A drone's parachute leaves through a lid in its upper skin. This part edges the opening from inside and carries the latch. Datum: centreline, front edge of the opening, height of the latch pin; sizes in mm.

- Opening, half-widths: 80 at the front, 88 at 175 aft, 54 at 262 aft; corner radii 30, 120, 60.
- Skin's underside: about 13.5 up at the front and 5.5 at the rear, falling toward the sides (surface file supplied).
- Latch bush: 6 x 20, from 10 ahead to 10 aft.
- Stop pin: 3 diameter, upright, 29.5 ahead.
- Servo ears: tops 15 down, 9.3 left; 2.2 screws 9.5 and 39.5 ahead.
- Satellite receiver above: M3 screws 26 each side, 51 ahead, heads 9 up; 12 lead hole 10 right, 62 ahead.
- Lid's rear lip: 24 x 2, reaches 4.5 under the skin and swings out.
- Loads: 19 N up at the latch, 11 N at the lip, 54 N along the pin.
- 150 yearly.

The bush, stop and servo must keep their places relative to one another, or the pin won't clear the lid. One printed PA12 piece holds all three and follows the curved skin, which flat sheet couldn't do.

The ring is 2.45 mm thick. It reaches 10 mm outside the opening for bonding and 10 mm inside as the lid's seat, or 14 mm at the rear. Ahead of the opening it widens into a 72 mm wide plate that doubles the skin under the receiver.

Bosses grow down from ring and plate: a block 11 mm wide with a 6.1 mm bore for the bush, an 8 mm post for the stop pin, two 6.4 mm posts with 1.7 mm pilot holes for the servo, and two 9 mm posts that bring the receiver's screw heads to the right depth.

At the rear, a pocket with 2 mm walls gives the lip 0.3 mm of side play and room to swing. It is open at the top, so the skin behind the opening, not this part, holds the lip down against its 11 N.

CAD program (FreeCAD, mm):

```python
"""Chute frame. x: right, y: forward, z: up; the brief's datum lies at (0, -440, 58)."""

import math
import FreeCAD as App
import Part
from FreeCAD import Vector

BODY_WALL = 1.1
BOND = 0.15  # glue line
M3_CLEAR = 3.4
ROOT_X = 227
LEAD_Y, LEAD_Z = 49, 2
TRAIL_Y = -700
HINGE_Y = -583
REFLEX = 2.5  # slope of the flat upper face ahead of the trailing edge
FOIL_AT = (0, 0.002, 0.035, 0.11, 0.22, 0.36, 0.54, 0.72, 0.88, 1, 1.1)  # control stations, from the leading edge (0) to the hinge (1)
FOIL_Z = (2, 10, 25, 39, 47, 48, 40, 24)  # control heights; those further aft lie on the flat face
BODY_ROWS = ((402, -58, -58, 0), (400, -48, -58, 0), (362, -28, -52, 0), (270, 15, -37, 0), (150, 53, -19, 0), (10, 73, -6, 0),
             (-150, 81, 0, 0), (-310, 78, 0, 0), (-450, 72, 0, 0.03), (-555, 68, 0, 0.12), (-630, 65, 0, 0.26), (-676, 64, 0, 0.38),
             (-700, 64, 0, 0.46), (-722, 65, 0, 0.54), (-762, 68, 0, 0.71), (-810, 74, 0, 0.93), (-850, 77, 0, 1), (-880, 77, 0, 1))
CHINE = ((-682, 0), (-700, 0), (-718, 1), (-760, 11), (-810, 30), (-850, 40), (-880, 40))  # y and z of the seam of the shells along the tail
NOSE_PLAN = (1, 1, 0.92, 0.67, 0.36, 0.13, 0.045, 0)  # how far each control column reaches toward the nose
WIDE_X, ROUND_X = (0, 50, 94, 122, 138, 160, 195, ROOT_X), (0, 19, 34, 38, 43, 50, 110, ROOT_X)
WIDE_RISE = (1, 0.95, 0.7, 0.34, 0.1, 0, 0, 0)
ROUND_RISE = (1.04, 0.91, 0.46, 0, 0, 0, 0, 0)
NOSE_DRAFT = 0.99
CHUTE_HATCH = ((80, -440, 30), (88, -615, 120), (54, -702, 60))
HATCH_GAP, LEDGE = 0.5, 10
REAR_LEDGE = 14
LIP_W = 24
LIP_PLAY = 0.3
POCKET, POCKET_WALL = 7.5, 2  # room in which the lip swings
FRAME_T = 2.6
LATCH_Z, LATCH_STROKE, LATCH_GUIDE_Y, LATCH_GUIDE = 58, 10, -430, 20
LATCH_HEAD = 8
CRANK_X = -9.3
CRANK_Y = LATCH_GUIDE_Y + LATCH_HEAD / 2 + LATCH_STROKE / 2
LATCH_STOP_Y = LATCH_GUIDE_Y + LATCH_HEAD + LATCH_STROKE + 1.5
LATCH_EARS, LATCH_EAR_Z = (-9.5, 20.5), 41
PUCK_Y = -389
PUCK_D = 72
PUCK_Z = 78
PUCK_SCREW_X, PUCK_GRIP, PUCK_LEAD, PUCK_LEAD_HOLE = 26, 11, (10, -378), 12


def mix(a, b, share):
    return a + (b - a) * share


def tan(degrees):
    return math.tan(math.radians(degrees))


def faired(cage):
    """Points on the smooth curve (a cubic B-spline) that a row of control points spans."""
    p = [cage[0] * 2 - cage[1], *cage, cage[-1] * 2 - cage[-2]]
    return [(a * (1 - t) ** 3 + b * (3 * t**3 - 6 * t * t + 4) + c * (3 * t + 3 * t * t - 3 * t**3 + 1) + d * t**3) / 6
            for a, b, c, d in zip(p, p[1:], p[2:], p[3:]) for t in (0, 1 / 3, 2 / 3)] + [cage[-1]]


def curve(points):
    spline = Part.BSplineCurve()
    spline.interpolate(Points=points, Parameters=[float(i) for i in range(len(points))])
    return spline.toShape()


def foil_cage():
    """Control points (y, z) of the inner face of the upper skin, at the root."""
    ys = [mix(LEAD_Y, HINGE_Y, share) for share in FOIL_AT]
    zs = FOIL_Z + tuple((y - TRAIL_Y) * tan(REFLEX) for y in ys[len(FOIL_Z):])
    return list(zip(ys, zs))


def hull_net():
    """Lines from nose to tail on the inner face of the upper shell, from the left seam to the right."""
    edge = foil_cage() + [(y, z + max(y - TRAIL_Y, 0) * tan(REFLEX)) for y, z in CHINE]
    rows = []
    for k, ((y, top, middle, share), (edge_y, edge_z)) in enumerate(zip(BODY_ROWS, edge)):
        droop = middle - LEAD_Z if middle else 0
        hump = top - edge_z
        half = []
        for wide, narrow, reach, wide_rise, round_rise in zip(WIDE_X, ROUND_X, NOSE_PLAN, WIDE_RISE, ROUND_RISE):
            x = mix(wide, narrow, share) * (NOSE_DRAFT if k == 1 and reach else 1)
            rise = mix(wide_rise, round_rise, share)
            z = droop * reach + (hump - droop) * rise if k < 3 else mix(droop * reach, hump, rise)
            half.append(Vector(x, mix(edge_y, y, reach), edge_z + z))
        rows.append(faired([Vector(-p.x, p.y, p.z) for p in half[:0:-1]] + half))
    return [faired(column) for column in zip(*rows)]


NOSE_SLOPE = (BODY_ROWS[0][1] - LEAD_Z) / (BODY_ROWS[0][0] - LEAD_Y)  # of the plane in which the shells meet round the nose


def hull_lines(out):
    """The same lines, `out` outside that face."""
    net, lines = hull_net(), []
    for j, line in enumerate(net):
        left, right, moved = net[max(j - 1, 0)], net[min(j + 1, len(net) - 1)], []
        for k, p in enumerate(line):
            along = line[min(k + 1, len(line) - 1)] - line[k - 1] if k else Vector(0, 0, 1)
            n = along.cross(right[k] - left[k]).normalize()
            if j in (0, len(net) - 1):
                n = Vector(0, n.y, n.z) / (1 - n.x**2)
            moved.append(p + (n if k else Vector(n.x, n.y, n.y * NOSE_SLOPE)) * out)
        lines.append(moved)
    return lines


def hull_layer(inner, outer):
    """The layer between two offsets of the shell's inner face."""
    sections = [Part.Wire([curve(a), Part.makeLine(a[-1], b[-1]), curve(b[::-1]), Part.makeLine(b[0], a[0])])
                for a, b in zip(hull_lines(inner), hull_lines(outer))]
    return Part.makeLoft(sections, True, False, False, 8)


def rounded_outline(corners, grow=0):
    """A face from convex corners (x, y, radius), given clockwise, grown or shrunk all round."""
    points = [Vector(x, y, 0) for x, y, _ in corners]
    arcs = []
    for before, p, after, corner in zip(points[-1:] + points, points, points[1:] + points[:1], corners):
        a, b = (p - before).normalize(), (after - p).normalize()
        p = p + Vector(-a.y - b.y, a.x + b.x, 0) * (grow / (1 + a.dot(b)))
        radius = corner[2] + grow
        half_turn = a.getAngle(b) / 2
        setback = radius * math.tan(half_turn)
        middle = p + (b - a).normalize() * (radius / math.cos(half_turn) - radius)
        arcs.append((p - a * setback, middle, p + b * setback))
    edges = []
    for arc, following in zip(arcs, arcs[1:] + arcs[:1]):
        edges += [Part.Arc(*arc).toShape(), Part.makeLine(arc[2], following[0])]
    return Part.Face(Part.Wire(edges))


def hatch_outline(half, grow=0, rear=None):
    """A hatch in plan, grown all round, or by `rear` at its rear edge."""
    x, y, r = half[-1]
    half = (*half[:-1], (x, y if rear is None else y + grow - rear, r))
    return rounded_outline([*half, *((-x, y, r) for x, y, r in half[::-1])], grow)


def prism(face, z0=-150, z1=150):
    return face.translated(Vector(0, 0, z0)).extrude(Vector(0, 0, z1 - z0))


def hull_z(x, y, out=0):
    """The height of the shell's inner face, or of an offset of it."""
    line = Part.makeLine(Vector(x, y, 0), Vector(x, y, 150))
    return min(v.Z for v in line.common(hull_layer(out, out + 1)).Vertexes)


def up_to_hull(shape, layer):
    """A boss or rib, ended on the inner face of a layer of the shell."""
    return min(shape.cut(layer).Solids, key=lambda s: s.CenterOfMass.z)


def block(x0, x1, y0, y1, z0, z1):
    return Part.makeBox(x1 - x0, y1 - y0, z1 - z0, Vector(x0, y0, z0))


def post(d, x, y, z0, z1):
    return Part.makeCylinder(d / 2, z1 - z0, Vector(x, y, z0))


# The top of the hatch's rear edge, about which it swings up.
heel_y = CHUTE_HATCH[-1][1] + HATCH_GAP
heel_z = round(hull_z(0, heel_y, BODY_WALL), 1)


def lip_pocket(wall=0):
    half = LIP_W / 2 + LIP_PLAY + wall
    return block(-half, half, heel_y - POCKET - wall + 0.5, heel_y + POCKET + wall, heel_z - POCKET - wall, 120)


guide_end = LATCH_GUIDE_Y - LATCH_GUIDE

puck_x, puck_front, puck_rear = PUCK_D / 2, PUCK_Y - 14 + 38, PUCK_Y - 14 - 38
doubler = rounded_outline([(puck_x, puck_front, 5), (puck_x, puck_rear, 5),
                           (-puck_x, puck_rear, 5), (-puck_x, puck_front, 5)])  # doubler under the puck
plan = prism(hatch_outline(CHUTE_HATCH, LEDGE)).fuse(prism(doubler))
plan = plan.cut(prism(hatch_outline(CHUTE_HATCH, -LEDGE, -REAR_LEDGE)))

bosses = [block(-5.5, 5.5, guide_end + 0.3, LATCH_GUIDE_Y, LATCH_Z - 6, 120), post(8, 0, LATCH_STOP_Y, LATCH_Z + 5.5, 120),
          *(post(6.4, CRANK_X, CRANK_Y + y, LATCH_EAR_Z + 2, 120) for y in LATCH_EARS),
          *(post(9, x, PUCK_Y, PUCK_Z - PUCK_GRIP, 120) for x in (PUCK_SCREW_X, -PUCK_SCREW_X)), lip_pocket(POCKET_WALL)]
boss_end = hull_layer(-FRAME_T / 2, -FRAME_T / 2 + 1)

holes = [Part.makeCylinder(6.1 / 2, LATCH_GUIDE + 2, Vector(0, guide_end - 1, LATCH_Z), Vector(0, 1, 0)),
         post(3.1, 0, LATCH_STOP_Y, LATCH_Z, 120),
         post(PUCK_LEAD_HOLE, *PUCK_LEAD, 0, 120), *(post(M3_CLEAR, x, PUCK_Y, 0, 120) for x in (PUCK_SCREW_X, -PUCK_SCREW_X)),
         *(post(1.7, CRANK_X, CRANK_Y + y, LATCH_EAR_Z, LATCH_EAR_Z + 9) for y in LATCH_EARS), lip_pocket()]

frame = hull_layer(-FRAME_T, -BOND).common(plan)
frame = frame.fuse([up_to_hull(boss, boss_end) for boss in bosses]).removeSplitter()
frame = frame.cut(holes).removeSplitter()

result = frame
Part.show(result)
```
